We need the inlet flange of an ultra-high-vacuum pump, 500 a year. Customers bolt it to their chamber, and we ship it closed by a blank.

The sealing face is the datum. It must mate with any CF100 flange: 152 mm across, 20 mm thick, sixteen M8 bolts on a 130.3 mm circle. The seal is a copper ring 120.45 mm outside, 101.8 mm inside and 2 mm thick, renewed each time the joint is opened. Users test the joint with helium.

Behind, the flange sits on a stainless neck 114 mm outside and 108 mm inside, whose end lies 15 mm from the sealing face. Pumping elements pass through the flange for renewal and reach 49.4 mm from its axis.

It is baked at 450 °C, carries 1 bar, and has to hold 1e-11 mbar without trapped gaps on the vacuum side.

CF100 settles the front, so the work is in the knife edge and the joint to the neck. The flange is turned from 304L, which is harder than the copper it bites and welds to a stainless neck.

The knife is 115.3 mm across, with its tip 0.65 mm below the face. When two flanges meet, each knife has sunk 0.35 mm into the 2 mm ring, and the touching faces stop it there. The 120.6 mm recess leaves the ring 0.15 mm of play and holds the copper as it is squeezed outward. Knife and recess are cut in one chucking, so they run true to each other.

Two notches, 1.6 mm wide, lead from the recess to the rim between bolt holes and let helium reach the seal.

The 100 mm bore passes the elements with 0.6 mm to spare. At the back, a seat 114.1 mm across and 5 mm deep centres the neck. The ledge inside it gives a corner that can be welded from the vacuum side.

CAD program (CadQuery, mm):

```python
"""Inlet flange."""

from math import radians, tan
import cadquery as cq

EDGE = 0.4  # chamfer on turned rims
SEAT_PLAY = 0.1
CF100 = dict(d=152, t=20, bore=100, holes=16, hole=8.4, circle=130.3, recess=120.6, knife=115.3)
KNIFE_DEPTH, KNIFE_FLOOR, KNIFE_FLANK, KNIFE_SLOPE = 0.65, 1.2, 0.3, tan(radians(20))
KNIFE_LAND = 0.65  # the knife's flank ends in a flat as wide as the tool, sunk clear of the gasket
NOTCH_W, NOTCH_DEPTH = 1.6, 1.3  # leak-test notch
LINE_W = 0.5
LINE_DEPTH = 0.3
INLET_LINE = 7.5
NECK_D = 114
NECK_SEAT = 5


def turned(profile):
    """The solid that a closed profile of (radius, z) sweeps about z."""
    return cq.Workplane("XZ").polyline(profile).close().revolve(360, (0, 0, 0), (0, 1, 0))


def knife_edge(cf):
    """Floor, tip, flank, land and mouth of a CF recess; the flange lies above z = 0."""
    tip, wall = cf["knife"] / 2, cf["recess"] / 2
    root = KNIFE_DEPTH + (wall - KNIFE_LAND - tip) * KNIFE_SLOPE
    return [
        (tip - KNIFE_FLANK, KNIFE_FLOOR),
        (tip, KNIFE_DEPTH),
        (wall - KNIFE_LAND, root),
        (wall, root),
        (wall, 0),
    ]


def flange_rim(cf):
    r, t = cf["d"] / 2, cf["t"]
    return [(r - EDGE, 0), (r, EDGE), (r, t - EDGE), (r - EDGE, t)]


def bolt_circle(cf):
    """The holes straddle the y axis."""
    return cq.Workplane("XY").polarArray(cf["circle"] / 2, 90 + 180 / cf["holes"], 360, cf["holes"])


def large_flange(inside, line):
    groove = (
        cq.Workplane("XZ")
        .moveTo(CF100["d"] / 2, line)
        .rect(2 * LINE_DEPTH, LINE_W)
        .revolve(360, (0, 0, 0), (0, 1, 0))
    )
    bolts = bolt_circle(CF100).circle(CF100["hole"] / 2).extrude(CF100["t"])
    notches = (
        cq.Workplane("XY")
        .rect(NOTCH_W, CF100["d"] + 2)
        .extrude(NOTCH_DEPTH)
        .cut(cq.Workplane("XY").circle(CF100["recess"] / 2 - EDGE).extrude(NOTCH_DEPTH))
    )
    return turned(knife_edge(CF100) + flange_rim(CF100) + inside).cut(groove).cut(bolts).cut(notches)


seat, bore, ledge = (NECK_D + SEAT_PLAY) / 2, CF100["bore"] / 2, CF100["t"] - NECK_SEAT

result = large_flange([(seat, CF100["t"]), (seat, ledge), (bore, ledge), (bore, KNIFE_FLOOR)], INLET_LINE)
```
